Behind the magnets of an outer-rotor motor, something must close the magnetic circuit and hold them in a true circle. That is this part's job. Heights run from the shoulder of the rotor disc on which it stands.

- Rotor disc: seat of 85.06 mm, shoulder of 88 mm; to be bonded.
- Magnets: 42 of alternating polarity, each 5.2 mm wide and 14 mm long, from 3.5 to 17.5 mm. Their outer faces lie on an 85 mm circle, with 0.05 mm for glue. The field in them is about 1 T.
- Way in: the finished rotor passes through an 88.5 mm bore.
- Torque: 5.9 Nm at peak; speed 981 rpm at rated load.
- Dry air, -20 to about 80 °C; 1,000 a year.

The magnetic circuit needs iron, and the field stands still in a part that turns with its magnets, so solid mild steel does and laminations would gain little. The yoke is a plain ring of S235, with bore and outside turned in one chucking of a tube so that the wall is even, then zinc plated against rust.

The bore is 85.1 mm: the magnets' circle plus the glue line. It also slips over the disc's seat with 0.04 mm for adhesive.

Half of each magnet's field turns each way through the wall. With 1.45 mm that makes 2.6 x 1 / 1.45 = 1.8 T, close to saturation, so a thinner wall would cost torque. The outside is then 88 mm, flush with the disc and 0.25 mm clear of the bore it passes.

A length of 17.5 mm covers the magnets and the 3.5 mm seat. A 0.3 mm chamfer at the rear of the bore leads it onto the disc.

CAD program (CadQuery, mm):

```python
"""Rotor yoke."""

import cadquery as cq

LEAD = 0.3
SEAM = 0.15
STATOR_D = 81
SHEET_T, SHEETS = 0.35, 40
STACK_L = SHEET_T * SHEETS
AIR_GAP = 0.4
MAGNET_T = 1.6
GLUE_LINE = 0.05
YOKE_T = 1.45
YOKE_SEAT = 3.5
YOKE_BORE = STATOR_D + 2 * (AIR_GAP + MAGNET_T + GLUE_LINE)
ROTOR_D = YOKE_BORE + 2 * YOKE_T

YOKE_L = YOKE_SEAT + STACK_L

INNER = cq.selectors.RadiusNthSelector(0)
OUTER = cq.selectors.RadiusNthSelector(-1)

yoke = (
    cq.Workplane("XY")
    .circle(ROTOR_D / 2)
    .circle(YOKE_BORE / 2)
    .extrude(YOKE_L)
    .faces("<Z").edges(INNER).chamfer(LEAD)
    .faces("<Z").edges(OUTER).chamfer(SEAM)
    .faces(">Z").edges(OUTER).chamfer(LEAD)
    .faces(">Z").edges(INNER).chamfer(SEAM)
)

result = yoke
```
